Please design the end stop for a vertical guide. A carriage runs on a profile rail 8 mm high. At each end of the travel a rubber ring, 6 mm bore, 10 mm outside and 3 mm high, lies on the rail around one of its screw holes, and the carriage's end face runs against it.

Your piece backs the ring up and keeps it in place. The hole is counterbored 6 mm wide, from the rail's top down to 3.5 mm above its base; an M3 screw goes on through it into the wall behind.

If a limit switch fails, the stalled lift motor drives the carriage against the stop with 500 N, along the rail. Each machine has two guides with a stop at both ends, so we need 20 a year.

An M3 screw alone would not do. The carriage pushes 6 mm above the screw's seat in the rail, so 500 N makes 3 N m. On the screw's 2.4 mm core that is some 2,200 MPa, and it would bend.

The post takes this load instead. It is turned from stainless bar, 5.9 mm in diameter, so it drops into the 6 mm counterbore and bears on its wall, 1.5 mm below the push. With a 3.4 mm hole for the screw it still has a section modulus of 18 mm³: 42 MPa in bending and 27 MPa in shear. The screw only holds it down.

The hole runs along the axis, right through all 8.5 mm. In a solid post the screw could not pass to the wall behind, and nothing would hold the post down.

Its length follows the stack: 4.5 mm in the counterbore, 3 mm through the ring and a 1 mm head, 8.5 mm in all. The head is 7.5 mm wide, more than the ring's bore, so the rubber cannot climb off.

The model, in CadQuery:

```python
"""Stop post."""

import cadquery as cq

RAIL_H, RAIL_SEAT = 8, 3.5
STOP_H = 3
STOP_POST_D, STOP_HEAD_D, STOP_HEAD_T = 5.9, 7.5, 1  # the post bears in the rail's counterbore and takes a stalled motor's thrust
STOP_POST_L = RAIL_H - RAIL_SEAT + STOP_H + STOP_HEAD_T
M3_CLEAR = 3.4

result = (
    cq.Workplane("XY")
    .circle(STOP_POST_D / 2)
    .extrude(STOP_POST_L)
    .faces(">Z")
    .workplane()
    .circle(STOP_HEAD_D / 2)
    .extrude(-STOP_HEAD_T)
    .faces(">Z")
    .workplane()
    .hole(M3_CLEAR)  # right through, for the M3 screw
)
```
